The bell is the top of a drone motor's rotor. It connects a steel magnet ring to the shaft and gives the propeller its seat.

Heights from the motor's mounting face:
- Ring: bore 30.800 to 30.825 mm, top at 17.5 mm, outside 33.4 mm.
- Fourteen magnets inside the ring, equally spaced, each 21 degrees wide and 1.1 mm thick, with upper edges at 15.5 mm. The bell must set their spacing.
- Shaft: 5.019 to 5.027 mm across, with a 7 mm collar whose top is at 19.3 mm.
- Fixed coils reach 17.8 mm high, out to 12.8 mm radius.
- Propeller hub: 13 mm across, underside at 23.5 mm.

It carries 0.38 N m at up to 21,500 rpm, from -10 to +40 °C. Cooling air must reach the coils through it. Make 12,000 a year.

Aluminium 7075 keeps the rotor light. The spigot, underside and shaft bore are turned in one chucking, so ring and shaft share an axis.

The spigot is 30.860 to 30.885 mm, a press fit of at least 0.035 mm in the ring. Aluminium shrinks more than steel: at -10 °C the loss is 11 x 10⁻⁶ x 30.8 x 30 = 0.010 mm, so the fit stays tight. The shaft bore is 5 mm H7.

Fourteen teeth, 1.15 mm wide and 1.5 mm long, reach down from the spigot between the magnets and set their pitch.

Six windows let air through and leave spokes 2.2 mm wide. At full torque each spoke takes 0.38 / (6 x 0.0146) = 4.3 N at its outer end, which bends it to about 13 MPa. The dished underside clears the coils by over 0.6 mm. The 13 mm seat on the crown matches the propeller's hub.

The model, in build123d:

```python
"""Motor bell."""

import math
from build123d import *

LEAD_IN = 0.3
STATOR_Z = 8.5
STATOR_H = 7
POLES = 14
MAGNET_SWEEP = 21
BELL_D = 33.4
RING_TOP = 17.5
RING_BORE = 30.8
RING_PRESS = 0.085
SPIGOT_D = RING_BORE + RING_PRESS
SPIGOT_Z, SPIGOT_BORE, BELL_DISH_Z, BELL_UNDER_Z, BELL_UNDER_D = STATOR_Z + STATOR_H, 29.3, 18.2, 19.3, 14
SPACER_W, SPACER_H = 1.15, 1.5  # teeth on the spigot that set the magnets' pitch
SPACER_Z = SPIGOT_Z - SPACER_H
BELL_RIM_Z, BELL_CROWN_Z, SEAT_D, SEAT_Z = 19.2, 22.5, 13, 23.5
SPOKES, SPOKE_W, WINDOW_FROM, WINDOW_TO, WINDOW_CORNER = 6, 2.2, 7.2, 14.6, 1.6
SHAFT_D = 5


def on_arm(angle, along, across=0):
    c, s = math.cos(math.radians(angle)), math.sin(math.radians(angle))
    return along * c - across * s, along * s + across * c


def section(points):
    """A half section (radius, height) to revolve about z."""
    with BuildSketch(Plane.XZ) as sketch:
        Polygon(*points, align=None)
    return sketch.sketch


def bell_window():
    """The opening between two spokes, about +x."""
    half = 180 / SPOKES
    with BuildSketch() as window:
        Circle(WINDOW_TO)
        Circle(WINDOW_FROM, mode=Mode.SUBTRACT)
        with Locations((SPOKE_W / 2 / math.sin(math.radians(half)), 0)):
            Polygon((0, 0), on_arm(-half, BELL_D), on_arm(half, BELL_D), align=None, mode=Mode.INTERSECT)
        fillet(window.vertices(), WINDOW_CORNER)
    return window.sketch


def magnet_seat():
    """The gap between two teeth of the spigot, about +x."""
    half = 180 / POLES
    with BuildSketch() as seat:
        with Locations((SPACER_W / 2 / math.sin(math.radians(half)), 0)):
            Polygon((0, 0), on_arm(-half, BELL_D / 2), on_arm(half, BELL_D / 2), align=None)
    return seat.sketch


bore, spigot = SHAFT_D / 2, SPIGOT_D / 2
with BuildPart() as bell:
    revolve(section([
        (bore + LEAD_IN, BELL_UNDER_Z), (BELL_UNDER_D / 2, BELL_UNDER_Z), (SPIGOT_BORE / 2, BELL_DISH_Z), (SPIGOT_BORE / 2, SPACER_Z),
        (spigot - LEAD_IN, SPACER_Z), (spigot, SPACER_Z + LEAD_IN), (spigot, RING_TOP), (BELL_D / 2, RING_TOP), (BELL_D / 2, BELL_RIM_Z),
        (SEAT_D / 2, BELL_CROWN_Z), (SEAT_D / 2, SEAT_Z), (bore, SEAT_Z), (bore, BELL_UNDER_Z + LEAD_IN)]), Axis.Z)
    with BuildSketch(Plane.XY.offset(SPIGOT_Z)):
        with PolarLocations(0, SPOKES):
            add(bell_window())
    extrude(amount=SEAT_Z - SPIGOT_Z, mode=Mode.SUBTRACT)
    with BuildSketch(Plane.XY.offset(SPACER_Z)):
        with PolarLocations(0, POLES, MAGNET_SWEEP / 2):
            add(magnet_seat())
    extrude(amount=SPACER_H, mode=Mode.SUBTRACT)

result = bell.part
```
